- Front end of a servo motor: bolts it to a robot and carries the front bearing. Datum: shaft axis; z = 0 at the mounting face, rearward positive.
- Robot: seat 155 square, pilot 130 j6 x 3.5; four M10 cap screws on 18 mm washers, 165 circle, at 45°.
- Bearing 62 x 16, floating, z = 17 to 33, with a 2 mm O-ring round it at z = 25. Ahead of it: 300 N spring, 2 mm circlip from z = 12, oil seal 62 x 7 from z = 5.
- Stator: face at z = 36, 141 H8 register 2.3 deep; M6 bolts at (70.3, -32.5) and each quarter turn, reaching 10 in; 4 mm pins, 10 deep, at ±(73.1, 18).
- Winding heads from z = 21.5, radius 46.5 to 68.5; rotor, 88 across, from z = 36.
- Loads: 1,400 N on the bearing, 30 N m. About 110 °C, gear oil.
- 12,000 a year.

The bearing's 1,400 N must reach four screws far outside it, through a part full of pockets. At 12,000 a year that suits a die casting in A380.

A 5 mm web joins hub and flange. Eight ribs stiffen it and stop at z = 19, which leaves 2.5 mm to the winding heads. The 72 mm hub leaves 5 mm round the bearing and 3.6 mm at the O-ring's groove; it ends at z = 33.5, clear of the rotor.

Pilot, mounting face and bearing bore are turned in one chucking, so the shaft runs true to the robot's seat. At the rear, four lips 2 mm high and 140.97 across centre the stator with 0.03 mm of play, or 0.09 mm where the register is at the top of H8. They stop 0.3 mm short of the register's floor, so the flat faces meet first.

The M6 threads are 12 deep for the 10 mm of bolt. Milled seats of 19 mm give the M10 washers a flat bearing.

CAD program (CadQuery, mm):

```python
"""Front shield."""

import math
import cadquery as cq

HALF = 77.5
FLAT = 36
VALLEY = 52.4
CORNER_R = 5
VALLEY_R = 10
SHELL = 3.8  # wall of the shields at their mouth
STOCK = 0.6  # on the machined faces of the castings
LEAD_IN = 0.5
STACK_X = 36
BOLT_OUT, BOLT_ALONG = 70.3, 32.5
TIE_BOLTS = [(-BOLT_OUT, BOLT_ALONG), (-BOLT_ALONG, -BOLT_OUT), (BOLT_OUT, -BOLT_ALONG), (BOLT_ALONG, BOLT_OUT)]
PITCH = {3: 0.5, 4: 0.7, 5: 0.8, 6: 1, 8: 1.25}
TAPPED = {3: (4.8, 5.6), 4: (8, 9.5), 5: (10, 12.5), 6: (12, 15), 8: (16, 20)}  # depth of thread and of drill
DRILL_POINT = 140
FLANGE_T = 12
FLANGE_CORNERS = 186
FLANGE_PCD, FLANGE_HOLE = 165, 11
FLANGE_HOLE_BREAK = 0.3  # at both mouths
FLANGE_SEAT_D, FLANGE_SEAT_Z = 19, FLANGE_T - 0.3  # for M10 cap screws on ISO 7092 washers, 18 across
PILOT_D, PILOT_H, PILOT_BORE = 130, 3.5, 120
WEB_FROM, WEB_TO = 1, 6
FRONT_HUB_D, FRONT_HUB_END = 72, 33.5
FRONT_RIB_TOP = 19
FRONT_BEARING, FRONT_BEARING_X = (30, 62, 16), 17  # 6206, floating
FRONT_BORE = FRONT_BEARING[1] + 0.02
SEAL_X = 5
SEAL_W = 7
BORE_CLIP_X = SEAL_X + SEAL_W
BORE_GROOVE_D = 65
BORE_GROOVE_W = 2.15
CREEP_RING_X, CREEP_GROOVE_D = FRONT_BEARING_X + FRONT_BEARING[2] / 2, 65.4  # an O-ring keeps the floating ring from creeping in its warm bore
REGISTER_D = 141
LIP_D, LIP_BORE, LIP_W, LIP_H, LIP_LEAD_IN = REGISTER_D - 0.03, 138, 17, 2, 0.3  # each shield centres in its register by a lip in each valley
SPRING_PIN_D = 4
SPRING_PIN_DEPTH = 10
SPRING_PINS = [(-73.1, -18), (73.1, 18)]
GLAND_W = 2.7


def polar(radius, angle):
    return radius * math.cos(math.radians(angle)), radius * math.sin(math.radians(angle))


def turned(x, y, angle):
    c, s = polar(1, angle)
    return x * c - y * s, x * s + y * c


FLANGE_HOLES = [polar(FLANGE_PCD / 2, 45 + 90 * k) for k in range(4)]


def rounded(corners):
    """A polygon through corners (x, y) or (x, y, radius)."""
    points = [c[:2] for c in corners]
    sketch = cq.Sketch().polygon(points + points[:1])
    for x, y, radius in (c for c in corners if len(c) == 3):
        sketch = sketch.reset().vertices(cq.selectors.NearestToPointSelector((x, y, 0))).fillet(radius)
    return sketch.reset()


def revolved(corners):
    """A solid of revolution about Z, from the corners (r, z) of half its section."""
    return cq.Workplane("XZ").placeSketch(rounded(corners)).revolve(360, (0, 0, 0), (0, 1, 0))


def band(inner_r, outer_r, z0, z1):
    return revolved([(inner_r, z0), (outer_r, z0), (outer_r, z1), (inner_r, z1)])


def body_corners(inset=0.0):
    slope = math.atan2(VALLEY - FLAT, HALF - VALLEY)
    half, flat = HALF - inset, FLAT - inset * math.tan(math.pi / 4 - slope / 2)
    valley = VALLEY - inset / (math.sin(slope) + math.cos(slope))
    quarter = [(half, flat, CORNER_R - inset), (valley, valley, VALLEY_R + inset), (flat, half, CORNER_R - inset)]
    return [(*turned(x, y, 90 * k), r) for k in range(4) for x, y, r in quarter]


def flange_corners(inset=0.0):
    half = HALF - inset
    clip = FLANGE_CORNERS / math.sqrt(2) - HALF - inset * math.tan(math.pi / 8)
    return [(*turned(x, y, 90 * k), CORNER_R - inset) for k in range(4) for x, y in ((half, clip), (clip, half))]


def cast_lips():
    """The centring lips with their stock, from a shield's mouth at z = 0 upward."""
    bore_r, r = LIP_BORE / 2, LIP_D / 2 + STOCK
    return (
        cq.Workplane("XY")
        .polarArray(LIP_BORE / 2 + 4, 45, 360, 4)
        .rect(16, LIP_W)
        .extrude(LIP_H, taper=5)
        .intersect(revolved([(bore_r, 0), (r + 0.2, 0), (r, LIP_H), (bore_r + 0.2, LIP_H)]))
    )


def mouth_cut(z):
    """What is milled off a shield's mouth at z, leaving the lips."""
    r = LIP_D / 2
    steps = [(100, 0), (r, 0), (r, LIP_H - LIP_LEAD_IN), (r - LIP_LEAD_IN, LIP_H), (60, LIP_H), (60, 5), (100, 5)]
    return revolved([(radius, z + along) for radius, along in steps])


def cavity(depth, draft, inset, bosses):
    """The room in a shield, from its mouth at z = 0 upward; bosses (x, y, radius, z of their face) stand on its floor."""
    lean = math.tan(math.radians(draft))
    land = (
        cq.Workplane("XY", origin=(LIP_BORE / 2 + 4, 0, 0))
        .rect(16, LIP_W)
        .workplane(offset=depth)
        .rect(16 + 2 * depth * lean, LIP_W + 2 * depth * lean)
        .loft()
        .rotate((0, 0, 0), (0, 0, 1), 45)
        .cut(cq.Workplane(obj=cq.Solid.makeCone(LIP_BORE / 2, LIP_BORE / 2 - depth * lean, depth)))
    )
    room = (
        cq.Workplane("XY")
        .placeSketch(rounded([(x, y, max(r, 4.5)) for x, y, r in body_corners(inset)]))
        .extrude(depth, taper=draft)
        .edges(">Z")
        .fillet(2)
    )
    for k in range(4):
        room = room.cut(land.rotate((0, 0, 0), (0, 0, 1), 90 * k))
    for x, y, r, z in bosses:
        boss = cq.Solid.makeCone(r, r + (depth - z) * lean, depth - z, cq.Vector(x, y, z))
        room = room.cut(cq.Workplane(obj=boss))
    return room


def point_height(d):
    return d / 2 / math.tan(math.radians(DRILL_POINT / 2))


def blind_hole(d, depth, drill_d, drill_depth):
    """A reamed or tapped hole from z = 0 downward, with its drilled end."""
    return revolved([(0, 0), (d / 2, 0), (d / 2, -depth), (drill_d / 2, -depth), (drill_d / 2, -drill_depth), (0, -drill_depth - point_height(drill_d))])


def tapped_hole(d):
    return blind_hole(d, TAPPED[d][0], d - PITCH[d], TAPPED[d][1])


def spring_pin_hole():
    r = SPRING_PIN_D / 2
    return revolved([(0, 0), (r, 0), (r, -SPRING_PIN_DEPTH), (0, -SPRING_PIN_DEPTH - point_height(SPRING_PIN_D))])


def core_pin(d, depth):
    """A cast hole from z = 0 downward."""
    return revolved([(0, 0), (d / 2, 0), (d / 2 - depth * math.tan(math.radians(1.5)), -depth), (0, -depth)])


def placed(tool, places, z):
    """A copy of the tool at each of the places, at height z."""
    return (
        cq.Workplane("XY", origin=(0, 0, z))
        .pushPoints(places)
        .eachpoint(lambda loc: tool.val().moved(loc), True)
    )


def cast_front_shield():
    """The front shield as it leaves the die; it parts at the flange face."""
    parting, top, draft = cq.Plane.XY(origin=(0, 0, -STOCK)), STACK_X + STOCK, 0.8
    clip = FLANGE_CORNERS / math.sqrt(2) - HALF
    body = cq.Workplane(parting).placeSketch(rounded(body_corners())).extrude(top + STOCK, taper=draft)

    # between the valleys and the back of the flange
    blend = (
        cq.Workplane("XY")
        .box(200, 200, FLANGE_T, centered=(True, True, False))
        .union(body)
        .edges(cq.selectors.BoxSelector((-90, -90, FLANGE_T - 0.1), (90, 90, FLANGE_T + 0.1)))
        .fillet(2)
        .intersect(
            cq.Workplane("XY", origin=(0, 0, FLANGE_T - 2))
            .placeSketch(rounded(flange_corners(1.8)))
            .extrude(6)
        )
        .cut(  # it stops short of the holes
            cq.Workplane("XY", origin=(0, 0, FLANGE_T / 2))
            .pushPoints(FLANGE_HOLES)
            .circle(FLANGE_SEAT_D / 2 - 1)
            .extrude(FLANGE_T)
        )
    )

    # pockets in the flange face, on both sides of a hole
    ear = (
        rounded([(HALF - 3.5, FLAT + 1.5), (HALF - 3.5, clip - 1.5), (clip - 1.5, HALF - 3.5), (FLAT + 1.5, HALF - 3.5), (VALLEY - 1, VALLEY - 1)])
        .push([FLANGE_HOLES[0]])
        .rect(40, 17, angle=45, mode="s")
        .reset()
        .vertices()
        .fillet(1.5)
        .reset()
    )
    pockets = cq.Workplane(parting).placeSketch(ear).extrude(7.5, taper=3)

    room = cavity(top - WEB_TO, 1.7, SHELL + 0.4, [(x, -y, 5.8, 0) for x, y in TIE_BOLTS] + [(x, -y, 3.6, 0) for x, y in SPRING_PINS])
    shield = (
        cq.Workplane(parting)
        .placeSketch(rounded(flange_corners()))
        .extrude(FLANGE_T + STOCK, taper=draft)
        .edges(">Z")
        .fillet(1.5)
        .union(body)
        .union(blend)
        .cut(room.rotate((0, 0, 0), (1, 0, 0), 180).translate((0, 0, top)))
        .union(cast_lips().translate((0, 0, top)))
    )
    for k in range(4):
        shield = shield.cut(pockets.rotate((0, 0, 0), (0, 0, 1), 90 * k))
    shield = shield.cut(  # under the valleys
        cq.Workplane(parting).polarArray(72.3, 45, 360, 4).slot2D(12, 3, 90).extrude(7.5, taper=3)
    )

    hub_r = FRONT_HUB_D / 2
    shield = shield.union(revolved([(0, WEB_TO - 1), (hub_r + 4, WEB_TO - 1), (hub_r + 4, WEB_TO), (hub_r + 1, WEB_TO, 2), (hub_r, FRONT_HUB_END, 1), (0, FRONT_HUB_END)]))
    ribs = (
        cq.Workplane("XY", origin=(0, 0, WEB_TO - 1))
        .polarArray(53.5, 45, 360, 4)
        .rect(38, 4.2)
        .polarArray(55, 0, 360, 4)
        .rect(41, 4.2)
        .extrude(FRONT_RIB_TOP - WEB_TO + 1, taper=2.5)
    )
    shield = shield.union(ribs)

    pilot_r, recess_r = PILOT_D / 2 + STOCK, PILOT_BORE / 2
    bore_r = FRONT_BORE / 2 - 0.3
    return (
        shield
        .union(revolved([(recess_r - 1, 0), (recess_r - 1, -PILOT_H - STOCK), (pilot_r - 0.2, -PILOT_H - STOCK), (pilot_r, -STOCK), (pilot_r, 0)]))
        .cut(revolved([(hub_r, -6), (recess_r + 0.4, -6), (recess_r, WEB_FROM, 1), (hub_r + 1, WEB_FROM, 1)]))
        .cut(revolved([(0, -STOCK), (bore_r, -STOCK), (bore_r - 0.5, FRONT_HUB_END / 2), (bore_r, FRONT_HUB_END), (0, FRONT_HUB_END)]))
        .cut(placed(core_pin(FLANGE_HOLE - 0.4, FLANGE_T + STOCK), FLANGE_HOLES, FLANGE_T))
        .cut(placed(core_pin(4.6, 14), TIE_BOLTS, top))
        .cut(placed(core_pin(7, 18).rotate((0, 0, 0), (1, 0, 0), 180), TIE_BOLTS, -STOCK))
    )


pilot_r, bore_r, groove_r = PILOT_D / 2, FRONT_BORE / 2, BORE_GROOVE_D / 2
shield = (
    cast_front_shield()
    .cut(revolved([(110, 0), (pilot_r, 0), (pilot_r, LEAD_IN - PILOT_H), (pilot_r - LEAD_IN, -PILOT_H), (50, -PILOT_H), (50, 0), (bore_r + 1, 0), (bore_r, 1),
                   (bore_r, BORE_CLIP_X), (groove_r, BORE_CLIP_X), (groove_r, BORE_CLIP_X + BORE_GROOVE_W), (bore_r, BORE_CLIP_X + BORE_GROOVE_W),
                   (bore_r, FRONT_HUB_END - LEAD_IN), (bore_r + LEAD_IN, FRONT_HUB_END), (0, FRONT_HUB_END), (0, -6), (110, -6)]))
    .cut(band(bore_r - 1, CREEP_GROOVE_D / 2, CREEP_RING_X - GLAND_W / 2, CREEP_RING_X + GLAND_W / 2))
    .cut(mouth_cut(STACK_X))
)
shield = (  # the seats are sunk from the back, and scoop out the valleys
    shield.copyWorkplane(cq.Workplane("XY", origin=(0, 0, STACK_X)))
    .pushPoints(FLANGE_HOLES)
    .cboreHole(FLANGE_HOLE, FLANGE_SEAT_D, STACK_X - FLANGE_SEAT_Z, STACK_X + 1)
)
shield = (
    shield.edges("%CIRCLE")
    .filter(lambda e: math.isclose(e.radius(), FLANGE_HOLE / 2))
    .chamfer(FLANGE_HOLE_BREAK)
    .cut(placed(tapped_hole(6), TIE_BOLTS, STACK_X))
    .cut(placed(spring_pin_hole(), SPRING_PINS, STACK_X))
)

result = shield
```
